- One sheet of the inner part of a motor's stator: twelve teeth, which carry the coils and face the rotor. The stack is 70 mm long.
- Rotor: 46 mm across, ten poles, 3000 rpm, so the flux alternates at 250 Hz.
- Coils: each comes ready-wound on a bobbin, and slides inward onto its tooth. The bobbin's window is 7.05 mm wide at its tightest, and its inner end stops 25.05 mm from the axis.
- Yoke: pressed on endwise afterwards. At each tooth it has a flat 35 mm from the axis, with a dovetail groove 4.4 mm wide at the neck, 5.4 mm at the head and 1.6 mm deep.
- The teeth must stay in place while the coils go on.
- Make enough sheets for 20,000 such stacks a year.

Ready-wound bobbins need slots that are open outward, so the teeth must hold together at the bore. A bridge of 0.5 mm between neighbouring tips does it. It leaks some flux, so it is kept thin.

At 250 Hz I take 0.35 mm electrical steel, which makes 200 sheets a stack and 4 million a year. A progressive die stamps the sheets, which are stacked in line and baked into one pack by their varnish.

The bore is 47.2 mm, 0.6 mm clear of the rotor. Each tooth is 7 mm wide, and its 9.8 mm tip stops the bobbin.

The dovetail's head is 5.34 mm, narrower than the tooth, so the bobbin passes over it. Only its crown is tight in the yoke, by 0.04 mm on the diameter; the flanks have 0.03 mm of play a side. Twelve tight dovetails would fight each other along 70 mm. The crowns alone centre the star.

The part in CadQuery (millimetres):

```python
"""Tooth lamination."""

import math
import cadquery as cq

SLOTS = 12
SHEET = 0.35
STATOR_BORE = 47.2
TOOTH_W, TIP_W, TIP_U, YOKE_U = 7, 9.8, 25, 35  # U runs along a tooth from the axis
BRIDGE, PUNCH_R = 0.5, 0.25  # the core is split: a star of teeth, bridged at the bore, is pressed into a yoke
DOVETAIL = dict(neck=4.4, head=5.4, deep=1.6, crown=3, fit=0.04, play=0.06)  # on the end of each tooth: tight on its crown, free on its flanks


def slope(degrees):
    return math.tan(math.radians(degrees))


def polar(r, degrees):
    return r * math.cos(math.radians(degrees)), r * math.sin(math.radians(degrees))


def turned(points, degrees):
    """The points of an outline, turned about the origin."""
    c, s = polar(1, degrees)
    return [(p[0] * c - p[1] * s, p[0] * s + p[1] * c, *p[2:]) for p in points]


def outline(points):
    """A wire through (a, b) or (a, b, corner radius)."""
    face = cq.Face.makeFromWires(cq.Wire.makePolygon([cq.Vector(*p[:2]) for p in points], close=True))
    for radius in sorted({p[2] for p in points if len(p) > 2}):
        places = [p[:2] for p in points if p[2:] == (radius,)]
        corners = [v for v in face.Vertices() if any(math.dist(p, v.toTuple()[:2]) < 0.001 for p in places)]
        face = face.fillet2D(radius, corners)
    return face.outerWire()


HALF_SLOT = 180 / SLOTS
TEETH = [2 * HALF_SLOT * k for k in range(SLOTS)]


def dovetail(fit=0, play=0):
    """The end of the tooth on the X axis. It is crowned about the motor's axis, and centres the star in the yoke."""
    neck, head, r = (DOVETAIL["neck"] - play) / 2, (DOVETAIL["head"] - play) / 2, YOKE_U + DOVETAIL["deep"] + fit / 2
    apex = r * math.hypot(1, slope(DOVETAIL["crown"]))
    end = apex - head * slope(DOVETAIL["crown"])
    return [(YOKE_U, -neck, PUNCH_R), (end, -head, PUNCH_R), (apex, 0, r), (end, head, PUNCH_R), (YOKE_U, neck, PUNCH_R)]


def star_outline():
    """Twelve teeth that are open outward, so that wound bobbins slide on."""
    mouth = turned([(TIP_U, TIP_W / 2)], -HALF_SLOT)[0][1]
    flank = [(YOKE_U, TOOTH_W / 2, 2 * PUNCH_R), (TIP_U, TOOTH_W / 2), (TIP_U, TIP_W / 2, PUNCH_R), *turned([(STATOR_BORE / 2 + BRIDGE, mouth, PUNCH_R)], HALF_SLOT)]
    tooth = [*[(p[0], -p[1], *p[2:]) for p in flank[::-1]], *dovetail(DOVETAIL["fit"], DOVETAIL["play"]), *flank]
    return [p for a in TEETH for p in turned(tooth, a)]


bore = cq.Workplane("XY").circle(STATOR_BORE / 2).extrude(SHEET)
sheet = cq.Workplane("XY").add(outline(star_outline())).toPending().extrude(SHEET).cut(bore)

result = sheet
```
